A sweep carriage of about 150 kg runs at 0.3 m/s inside two side beams. If a switch fails, it must run into rubber at either end, on both sides. I need the piece that holds the rubber: four per machine, 160 a year.

The buffer is bought: 30 mm across, 20 thick, with an M8 stud 10 mm long. Its axis runs parallel to the beam's 8 mm web, 20 mm from the web's inner face. The web has two 9 mm holes level with that axis, 28 and 48 mm behind the buffer's seat, and can be reached from outside. The carriage passes 30 mm below the axis and a chain 35 mm above it. With the motor still driving, the push can reach 3.5 kN along the axis. Damp hall.

The axis lies 20 mm from the web, so a 40 mm square bar puts it in the middle with no machining of the sides. It also keeps 10 mm from the carriage below and 15 mm from the chain above.

It is S235, sawn to 60 mm, drilled, tapped and zinc plated. The end face has a blind M8 thread, 12 mm deep for the 10 mm stud. Two M8 threads run across the bar, 28 and 48 mm back, for screws put in through the web from outside; the first stays clear of the bottom of the buffer's hole.

The push acts 20 mm off the web and tries to tip the block about its rear edge: 3.5 kN × 20 mm = 70 Nm. The front screw, 32 mm from that edge, takes about 1.9 kN, which is little for M8.

CAD program (FreeCAD, mm):

```python
"""Buffer block."""

import FreeCAD as App
import Part
from FreeCAD import Vector


PITCH = {5: 0.8, 6: 1, 8: 1.25, 10: 1.5, 12: 1.75, 16: 2, 20: 2.5, 24: 3}
BUFFER_BLOCK = (40, 40, 60)
WAYS = {"+X": (1, 0, 0), "-X": (-1, 0, 0), "+Y": (0, 1, 0), "-Y": (0, -1, 0), "+Z": (0, 0, 1), "-Z": (0, 0, -1)}


def holes(span, d, points):
    return [Part.makeCylinder(d / 2, span[1] - span[0], Vector(span[0], y, z), Vector(1, 0, 0)) for y, z in points]


def lathe(profile, at):
    """Revolves the points (radius, height) about the plane's normal."""
    points = [Vector(r, 0, z) for r, z in profile]
    face = Part.Face(Part.makePolygon(points + points[:1]))
    solid = face.revolve(Vector(0, 0, 0), Vector(0, 0, 1), 360)
    return solid.transformed(at.toMatrix())


def tapped(way, origin, d, depth):
    """Blind thread in the face that looks that way, drilled three pitches deeper."""
    core, floor = (d - PITCH[d]) / 2, depth + 3 * PITCH[d]
    at = App.Placement(origin, App.Rotation(Vector(0, 0, 1), Vector(*WAYS[way])))
    return lathe([(0, 0), (d / 2, 0), (d / 2, -depth), (core, -depth), (core, -floor), (0, -floor - 0.6 * core)], at)


w, h, length = BUFFER_BLOCK
part = Part.makeBox(w, length, h, Vector(-w / 2, 0, -h / 2))
part = part.cut(tapped("-Y", Vector(0, 0, 0), 8, 12))
for hole in holes((-w / 2, w / 2), 8, [(28, 0), (48, 0)]):
    part = part.cut(hole)

result = part
Part.show(result)
```
